The thumb's end of a gamepad stick, which also has to hide the hole that the stick moves in. All heights are from the stick's pivot, along its axis when centred.

- Lever: 3 mm round with two flats 2.2 apart from height 7 up to its end at 12.5. The cap must not turn or pull off in play.
- Travel: 25° each way about two axes, so about 33° in the corners.
- Round hole in the remote's face: narrowest radius 10.6 at height 7.9; the rim round it is 29 mm across and reaches height 9.3.
- Circuit board 6 mm below the pivot.
- Stick module on the board, inside the dome: 13 mm square and up to height 4, with potentiometers on two sides that reach 9.3 mm from the axis, 9 mm wide and up to height 3.4.
- The thumb must find the middle by touch. Top no higher than 23 mm.
- Two mould slides at most.
- 120,000 a year.

A dome centred on the pivot keeps the same gap to the hole at any tilt. Its radius is 12.8 mm and its wall 1.2 mm, and it is too wide to pass the hole, so the face holds the cap on.

The dome reaches 80° down from its top. Seen square on at 25° about either axis, its edge lies 10.49 mm from the middle and the hole's 10.64, so a hairline of 0.15 mm shows. A reach of 82° closes it, still clears the board by 0.5 mm in the corners, and must be drawn before the mould is cut. In the corners 80° falls about 10° short and a slit of 1.3 mm shows. Another 10° would bring the rim 7 mm below the pivot, into the board. So the face's hole must go on closing round the dome, to radius 9.4 at height 9.3. In the corners the edge of an 82° dome then lies 9.6 mm from the middle and covers it. The stem must shrink to 4.8 mm, so that its side stays within 9.0 mm at that height, and the thumb pad to 18 mm, as it is put through the hole from behind.

The thumb pad is 20 mm across, dished 0.6 mm, on a 5.6 mm stem. At 25° its lower edge is still above the face's rim.

The pocket follows the lever's flats with 0.15 mm of play. Six small ribs crush by 0.045 mm each, so the grip doesn't depend on a close bore. Two slides form dome and stem of the black ABS moulding.

CAD program (CadQuery, mm):

```python
"""Stick cap. Dome, stem and dished thumb pad in one; the origin is the stick's pivot. The bezel traps the dome, and the hub takes the lever's flats."""

import math
import cadquery as cq

DRAFT = 1
CRUSH, CRUSH_W, SOCKET_PLAY = 0.045, 0.7, 0.15  # a push fit is a loose socket with narrow ribs, each crushed by so much
DOME_R = 12.8
DOME_WALL = 1.2
DOME_SWEEP = 80
STEM_D, THUMB_D, THUMB_T, THUMB_TOP, THUMB_DISH = 5.6, 20, 2.6, 20.2, 0.6
LEVER_D = 3
LEVER_FLAT = 2.2
LEVER_TOP = 12.5


def tan(angle):
    return math.tan(math.radians(angle))


def polar(radius, angle):
    return radius * math.cos(math.radians(angle)), radius * math.sin(math.radians(angle))


def pin(d, z0, z1, draft=DRAFT):
    """A round post or hole that is d across at z0 and narrows toward z1, above it."""
    h = z1 - z0
    return cq.Workplane(obj=cq.Solid.makeCone(d / 2, d / 2 - h * tan(draft), h, cq.Vector(0, 0, z0)))


def lever(z0, z1, play=0.0):
    """The lever's round bar with two flats, from z0 to z1."""
    plane = cq.Workplane("XY", origin=(0, 0, z0))
    flats = plane.rect(2 * LEVER_D, LEVER_FLAT + play).extrude(z1 - z0)
    return plane.circle((LEVER_D + play) / 2).extrude(z1 - z0).intersect(flats)


inner, hub, r, stem = DOME_R - DOME_WALL, 7, THUMB_D / 2, STEM_D / 2
rim, under = polar(DOME_R, 90 - DOME_SWEEP), THUMB_TOP - THUMB_T
neck = (stem, math.sqrt(DOME_R ** 2 - stem ** 2))
lip = (math.sqrt(inner ** 2 - rim[1] ** 2), rim[1])
vault = (stem, math.sqrt(inner ** 2 - stem ** 2))

section = (
    cq.Sketch()
    .arc((0.0, THUMB_TOP - THUMB_DISH), (r / 2, THUMB_TOP - THUMB_DISH * 2 / 3), (r - 1.6, THUMB_TOP))
    .segment((r - 1.6, THUMB_TOP), (r - 0.05, THUMB_TOP))
    .segment((r - 0.05, THUMB_TOP), (r, under))
    .segment((r, under), (stem, under - 0.3))
    .segment((stem, under - 0.3), neck)
    .arc(neck, polar(DOME_R, 45), rim)
    .segment(rim, lip)
    .arc(lip, polar(inner, 45), vault)
    .segment(vault, (stem - 0.1, hub))
    .segment((stem - 0.1, hub), (0.0, hub))
    .segment((0.0, hub), (0.0, THUMB_TOP - THUMB_DISH))
    .assemble()
    .vertices(cq.selectors.NearestToPointSelector((r - 0.05, THUMB_TOP, 0)))
    .fillet(1.3)
    .reset()
    .vertices(cq.selectors.BoxSelector((stem - 0.01, hub, -1), (stem + 0.01, under, 1)))
    .fillet(0.8)
    .reset()
)

cap = (
    cq.Workplane("XZ")
    .placeSketch(section)
    .revolve(360, (0, 0, 0), (0, 1, 0))
    .cut(lever(hub, LEVER_TOP, SOCKET_PLAY))
    .cut(pin(LEVER_FLAT - 0.4, LEVER_TOP, under - 0.5))
)

# crush ribs on the pocket's flats and ends
stand = CRUSH_W / 2 - CRUSH
ribs = (
    cq.Workplane("XY", origin=(0, 0, hub + 0.6))
    .pushPoints(
        [(way * (LEVER_D / 2 + stand), 0) for way in (1, -1)]
        + [(x, way * (LEVER_FLAT / 2 + stand)) for x in (-0.55, 0.55) for way in (1, -1)]
    )
    .circle(CRUSH_W / 2)
    .extrude(LEVER_TOP - hub - 0.6)
)

result = cap.union(ribs)
```
